First reduction in a greased toy gearbox. This gear takes the drive from a motor that lies across its axis and passes it to a spur wheel.

Heights z in mm along the gear's own axis:

- It turns on a fixed steel pin, 1.5 diameter, between bosses whose ends are at z = −5.2 and 6.0.
- The motor's pinion is acetal: 8 teeth, module 0.5, shifted +0.35, tip radius 2.63. Its axis crosses at z = 3.7, and it covers radii 2.7 to 7.7. The motor's shaft, 2 thick, ends at radius 2.24.
- This step reduces 2.625 to 1.
- The next wheel is acetal: 25 teeth, module 0.5, shifted −0.35, at 8.25 centres, from z = −5.0 to −3.5. It turns 3.125 times slower. Its own pinion, tip radius 2.63, stands on it up to z = −0.8, and a sleeve of radius 1.85 runs on from there to z = 4.4. Beside them a radius of 5.6 is free up to z = −0.8, and 6.4 above. The wheel that this pinion drives leaves only 5.2 free, from z = −2.9 to −1.4.
- Screw bosses leave a radius of 6.5 free.
- Stall torque at the motor is 1.4 mN m.

Yearly need: 50,000.

The ratios fix the teeth: 8 × 2.625 = 21 on the crown, and 25 / 3.125 = 8 on the pinion below it. I make both in one moulding of PA6, since both mates are acetal.

The crown teeth stand on a disc 1.2 mm thick with a radius of 6.05 mm. They run only from radius 5.1 to 5.95 mm. Each tooth has the shape of the rack that the motor's pinion rolls on at that radius, so the flank's slope changes along it. At a stall a tooth carries 1.4 × 2.625 / 5.5 = 0.7 N.

The motor's pinion pushes the gear down, onto the lower boss. I lay out the mesh with the gear resting there, clear by 0.1 mm at tips and roots.

A hub 3.4 mm across carries the bore up to z = 5.8 and keeps the gear from tilting. It clears the end of the motor's shaft by over 0.5 mm. The bore is 1.7 mm. The gate's scar lies in a 0.4 mm well at the hub's upper end, which takes no thrust.

The part in build123d (millimetres):

```python
"""Crown gear."""

import functools
import math
from build123d import *

DRAFT = 1
PRESSURE_ANGLE = 20
BACKLASH = 0.2
PLAY = 0.2
FINE_MODULE, FINE_BACKLASH, FINE_SHIFT = 0.5, 0.1, 0.35
PINION_TEETH = 8
CROWN_TEETH = 21
PINION_ADDENDUM = 0.9
CROWN_IN, CROWN_OUT, CROWN_DISC, CROWN_HUB = 5.1, 6.05, 1.2, 3.4
CROWN_CLEAR = 0.1  # at tips and roots; contact ratio at mid-face 1.24, and 1.09 with the play of bore and motor seat taken up
GEAR_PIN_D = 1.5
SLEEVE_DRAFT = 0.7
GATE_WELL = 1.6
GATE_DEEP = 0.4
STACK_FROM = -5
STACK_TO = 5.8
MOTOR_AXIS = 3.7
CROWN_FROM = STACK_FROM - PLAY  # the mesh is laid out with the crown gear on the lower boss, where the tooth force holds it
CROWN_ROOT = MOTOR_AXIS - FINE_MODULE * (PINION_TEETH / 2 + FINE_SHIFT + PINION_ADDENDUM) - CROWN_CLEAR
CROWN_TIP = MOTOR_AXIS - FINE_MODULE * (PINION_TEETH / 2 + FINE_SHIFT - 1.25) - CROWN_CLEAR
CROWN_GATE = (CROWN_HUB + GEAR_PIN_D + PLAY) / 4


def step(point, length, angle):
    return (point[0] + length * math.cos(math.radians(angle)), point[1] + length * math.sin(math.radians(angle)))


HIGH = (Align.CENTER, Align.CENTER, Align.MAX)


def tapered(outline, start, end, draft=DRAFT):
    """The outline carried from z = start to z = end, narrowing by the draft."""
    with BuildPart() as prism:
        extrude(outline, abs(end - start), dir=(0, 0, 1), taper=draft)
        if end < start:
            mirror(about=Plane.XY, mode=Mode.REPLACE)
    return prism.part.moved(Location((0, 0, start)))


def disc(diameter, at=(0, 0)):
    with BuildSketch() as outline:
        with Locations(at):
            Circle(diameter / 2)
    return outline.sketch


def turned(*profile):
    """A body of revolution about Z from (radius, z) points."""
    with BuildPart() as body:
        with BuildSketch(Plane.XZ):
            with BuildLine():
                Polyline(*profile, close=True)
            make_face()
        revolve(axis=Axis.Z)
    return body.part


def half_tooth(radius, teeth, module, shift, backlash):
    """Half the angle, in radians, that an involute tooth covers at a radius."""
    pressure = math.radians(PRESSURE_ANGLE)
    roll = math.acos(min(1, module * teeth / 2 * math.cos(pressure) / radius))
    thickness = module * (math.pi / 2 + 2 * shift * math.tan(pressure)) - backlash / 2
    return thickness / (module * teeth) + math.tan(pressure) - pressure - math.tan(roll) + roll


@functools.cache
def gear_outline(teeth, module, shift=0, addendum=1, backlash=BACKLASH):
    """Involute teeth, the first on +X."""
    root, tip = (module * (teeth / 2 + shift + high) for high in (-1.25, addendum))
    start = max(root, module * teeth / 2 * math.cos(math.radians(PRESSURE_ANGLE)))
    flank = (start, start + 0.45 * (tip - start), tip)

    def point(tooth, side, radius):
        return step((0, 0), radius, 360 * tooth / teeth + side * math.degrees(half_tooth(radius, teeth, module, shift, backlash)))

    edges = []
    for k in range(teeth):
        edges += [Edge.make_three_point_arc(*(point(k, side, r) for r in flank)) for side in (-1, 1)]
        edges.append(Edge.make_three_point_arc(point(k, -1, tip), point(k, 0, tip), point(k, 1, tip)))
        gap = (point(k, 1, start), point(k + 0.5, 0, root), point(k + 1, -1, start))
        if start - root > module / 2:  # radial flanks under the base circle
            edges += [Edge.make_line(point(k, side, root), point(k, side, start)) for side in (-1, 1)]
            gap = (point(k, 1, root), gap[1], point(k + 1, -1, root))
        edges.append(Edge.make_three_point_arc(*gap))
    face = Face(Wire(edges))
    return Sketch([face if face.normal_at().Z > 0 else -face])


def fine_pinion():
    return gear_outline(PINION_TEETH, FINE_MODULE, FINE_SHIFT, PINION_ADDENDUM, FINE_BACKLASH)


def running_bore(start, end=STACK_TO):
    bore = (GEAR_PIN_D + PLAY) / 2
    return turned((0, start), (bore, start), (bore, end - 0.3), (bore + 0.15, end), (0, end))


def gate_well(radius, face):
    """The well round the gate, in the gear's end face at that z."""
    return tapered(disc(GATE_WELL, (radius, 0)), face, face - math.copysign(GATE_DEEP, face), 15)


def crown_section(radius):
    """A crown tooth where it is that far from its axis: the rack that the motor pinion rolls on there."""
    rolling = radius * PINION_TEETH / CROWN_TEETH
    slope = math.tan(math.acos(FINE_MODULE * PINION_TEETH / 2 * math.cos(math.radians(PRESSURE_ANGLE)) / rolling))
    half = rolling * (math.pi / PINION_TEETH - half_tooth(rolling, PINION_TEETH, FINE_MODULE, FINE_SHIFT, FINE_BACKLASH)) - FINE_BACKLASH / 2
    root, tip = (half + slope * (MOTOR_AXIS - rolling - z) for z in (CROWN_ROOT, CROWN_TIP))
    with BuildSketch(Plane.YZ.offset(radius)) as section:
        Polygon((-root, CROWN_ROOT), (root, CROWN_ROOT), (tip, CROWN_TIP), (-tip, CROWN_TIP), align=None)
    return section.sketch


with BuildPart() as tooth:
    loft([crown_section(CROWN_IN), crown_section(CROWN_OUT - 0.1)], ruled=True)
with BuildPart() as gear:
    with Locations((0, 0, CROWN_ROOT)):
        Cylinder(CROWN_OUT, CROWN_DISC, align=HIGH)
    with PolarLocations(0, CROWN_TEETH):
        add(tooth.part)
    extrude(fine_pinion().moved(Location((0, 0, CROWN_FROM))), CROWN_ROOT - CROWN_DISC - CROWN_FROM)
    add(tapered(disc(CROWN_HUB), CROWN_ROOT, STACK_TO, SLEEVE_DRAFT))
    add(running_bore(CROWN_FROM), mode=Mode.SUBTRACT)
    add(gate_well(CROWN_GATE, STACK_TO), mode=Mode.SUBTRACT)  # at the end that takes no thrust

result = gear.part
```
